- Job: closes the top of a small quadcopter's frame and carries its battery.
- Datum: middle of the four rotors, nose toward +y.
- Stands on four posts tapped M2, at (±8, 18.3) and (±5.5, -28).
- The battery, 53 x 15.6 mm and 21 g, slides along the upper face from the rear, so nothing may stand proud there.
- Two closed loops, each 5 mm wide, go round plate and battery. They occupy y = 3 to 8 and y = -24.8 to -19.8, and their legs are 16.2 mm apart inside. The plate must keep them from sliding fore and aft.
- Load: the battery at 20 g, 4.2 N. The rear loop also holds the power plug, its axis 11.3 mm above the plate's upper face; plugging and unplugging load it with up to 30 N along y.
- The router takes neither carbon nor glass laminate.
- 200 a year.

A sliding battery needs flush screws, and that sets the thickness. A small-head M2 countersink, 3.9 mm across, goes 0.85 mm deep. In 1.5 mm of phenolic laminate it leaves 0.65 mm under the cone.

Strength suffices. Even with all 4.2 N at the middle of the 46.3 mm span, and the narrowest 11.6 mm of section, the stress is about 11 MPa. The power plug asks more: 30 N, 12 mm above the middle of the plate's thickness, makes 360 N mm. Even if all of that bends the 16 mm between the rear notches, the stress is about 60 MPa, and phenolic laminate breaks at about 100 MPa.

The plate is 17.6 mm wide, a little more than the battery. At the front posts that isn't enough: the countersinks reach 9.95 mm from the middle, past the 8.8 mm edge. So the plate has ears there, about 22 mm across.

Each loop sits in a pair of notches 0.8 mm deep and 5.2 mm long, which leaves 16 mm between them and stops the loop from sliding. Two slots of 18 x 2.2 mm run lengthwise. Holes, slots and outline are routed in one set-up.

The part in CadQuery (millimetres):

```python
"""Top plate."""

import cadquery as cq

TOP_T = 1.5
M2_CLEAR = 2.2
FRONT_POST, REAR_POST = (8, 18.3), (5.5, -28)
POSTS = [(side * x, y) for x, y in (FRONT_POST, REAR_POST) for side in (-1, 1)]
TAIL = [(8.5, -26.5), (8.3, -29.6), (5.8, -31.1), (0, -29.8)]  # right half; of the first point only y is used
TOP_HALF = 8.8
TOP_EARS = [(9.2, 21), (10.4, 19.6), (11.2, 16.4), (10.2, 13.6), (TOP_HALF, 11.5)]
TOP_SHOULDER = [(TOP_HALF, -12.8), (10, -15), (10, -18), (TOP_HALF, -19.5)]
CORNER_R = 1.1
SLOT_X, SLOT_Y, SLOT_L, SLOT_W = 6, -2, 18, 2.2
SINK_D = 3.9
NOTCH_HALF, NOTCH_PLAY, NOTCH_R = 8, 0.1, 0.5  # each holder sits in two notches of the plate's edges
HOLDER_W = 5
FRONT_HOLDER_Y, REAR_HOLDER_Y = 3, -24.8  # rear faces


def both_sides(half):
    """A right half outline, completed by its mirror image."""
    return half + [(-x, y) for x, y in reversed(half) if x]


def holder_notches():
    deep = 2 * (TOP_HALF - NOTCH_HALF) + 2 * NOTCH_R
    return (
        cq.Workplane("XY")
        .pushPoints([(side * (NOTCH_HALF + deep / 2), y + HOLDER_W / 2) for side in (-1, 1) for y in (FRONT_HOLDER_Y, REAR_HOLDER_Y)])
        .rect(deep, HOLDER_W + 2 * NOTCH_PLAY)
        .extrude(TOP_T)
        .edges("|Z")
        .fillet(NOTCH_R)
    )


def make_top_plate():
    return (
        cq.Workplane("XY")
        .polyline(both_sides(TOP_EARS + TOP_SHOULDER + [(TOP_HALF, TAIL[0][1])] + TAIL[1:]))
        .close()
        .extrude(TOP_T)
        .edges("|Z")
        .fillet(CORNER_R)
        .cut(holder_notches())
        .faces(">Z")
        .workplane(origin=(0, 0, TOP_T))
        .pushPoints([(-SLOT_X, SLOT_Y), (SLOT_X, SLOT_Y)])
        .slot2D(SLOT_L, SLOT_W, 90)
        .cutThruAll()
        .pushPoints(POSTS)
        .cskHole(M2_CLEAR, SINK_D, 90)
    )


result = make_top_plate()
```
